The three poles of a circuit breaker switch together through one line of shafts. Please design the hub that joins two shaft ends.

Both shafts have straight-sided splines, 8 x 36 x 40 mm, with teeth 6.9 mm wide, cut over the last 55 mm of each shaft. The shafts' ends stand 2 mm apart. Measured from the middle of that gap, a bearing cap begins 61 mm away along one shaft. Bolt heads stand 80 mm from the shaft's axis. The hub must slide along the shafts during assembly, and it must be possible to part the joint again; an outer pole is then moved off along the line of the shafts.

The shafts swing 60° and back, fast. If one pole sticks, a joint may see the opening spring's whole torque of 1,300 N m. Each pole's crank is 120 mm long, so any play in the joint shows up as a difference between the contacts. The joint works outdoors under a sheet hood, at -20 to +40 °C. A breaker has three of these joints, which makes 600 a year.

Torque and timing are separate jobs here. Splines carry the torque and fix the angle; a clamp takes out their play. Without it, 0.1 mm of play at a 19 mm radius becomes 0.1 x 120/19 = 0.6 mm at the crank, for every splined shaft end.

The hub is turned from 42CrMo4 bar, broached, then slit and drilled on the mill, and phosphated.

- **Length 110 mm:** each shaft engages over 54 mm. At 1,300 N m the flanks see 1,300,000/19/(8 x 2 x 54) = 79 MPa. The hub ends 6 mm short of the bearing cap.
- **Diameter 76 mm:** 18 mm of wall outside the splines gives the clamp screws room.
- **Slit 2 mm wide:** it runs into one spline groove, so the hub can close on the shafts.
- **Four M8 screws:** two clamp each shaft. They stand 26 mm from the axis, just outside the splines, with their heads in counterbores.

CAD program (build123d, mm):

```python
"""Coupling."""

from build123d import *

SHAFT_D = 40
COUPLING_L = 110
COUPLING_D = 76
CLAMP_OFF, CLAMP_SEAT, CLAMP_DEEP, CLAMP_SLIT, CLAMP_ZS = 26, 16, 34, 2, (-39, -13, 13, 39)
SPLINES = 8
SPLINE_BORE = 36
SPLINE_W = 7
HERE = Pos()
FRONT = Rot(90, 0, 0)
CUT = Mode.SUBTRACT


def level(z):
    return Plane.XY.offset(z)


def boss(d, z0, z1, places=(HERE,), mode=Mode.ADD):
    with Locations(*[p * Pos(0, 0, (z0 + z1) / 2) for p in places]):
        Cylinder(d / 2, abs(z1 - z0), mode=mode)


def drill(d, z0, z1, places=(HERE,)):
    boss(d, z0, z1, places, CUT)


def block(xs, ys, zs, places=(HERE,), mode=Mode.ADD):
    with Locations(*[p * Pos(sum(xs) / 2, sum(ys) / 2, sum(zs) / 2) for p in places]):
        Box(*[abs(b - a) for a, b in (xs, ys, zs)], mode=mode)


def spline_way():
    """The bore of a hub with straight-sided splines; the first groove points along x."""
    with BuildSketch() as sketch:
        with PolarLocations(SHAFT_D / 2, SPLINES):
            Rectangle(SHAFT_D / 2, SPLINE_W)
        Circle(SHAFT_D / 2, mode=Mode.INTERSECT)
        Circle(SPLINE_BORE / 2)
    return sketch.sketch


def splined_bore(z0, z1):
    extrude(level(z0) * spline_way(), z1 - z0, (0, 0, 1), mode=CUT)


def clamp_screws(on=HERE):
    return [on * Pos(CLAMP_OFF, -CLAMP_SEAT, z) * FRONT for z in CLAMP_ZS]


def clamping_hub():
    """The splines carry the torque and time the poles; four screws across the slit take out their play."""
    splined_bore(-COUPLING_L / 2, COUPLING_L / 2)
    block((0, COUPLING_D), (-CLAMP_SLIT / 2, CLAMP_SLIT / 2), (-COUPLING_L / 2, COUPLING_L / 2), mode=CUT)
    drill(8, -CLAMP_DEEP, 0, clamp_screws())
    drill(9, -CLAMP_SEAT, 0, clamp_screws())
    drill(14, 0, COUPLING_D / 2, clamp_screws())


with BuildPart() as piece:
    boss(COUPLING_D, -COUPLING_L / 2, COUPLING_L / 2)
    chamfer(piece.edges().filter_by(GeomType.CIRCLE), 2)
    clamping_hub()

result = piece.part
```
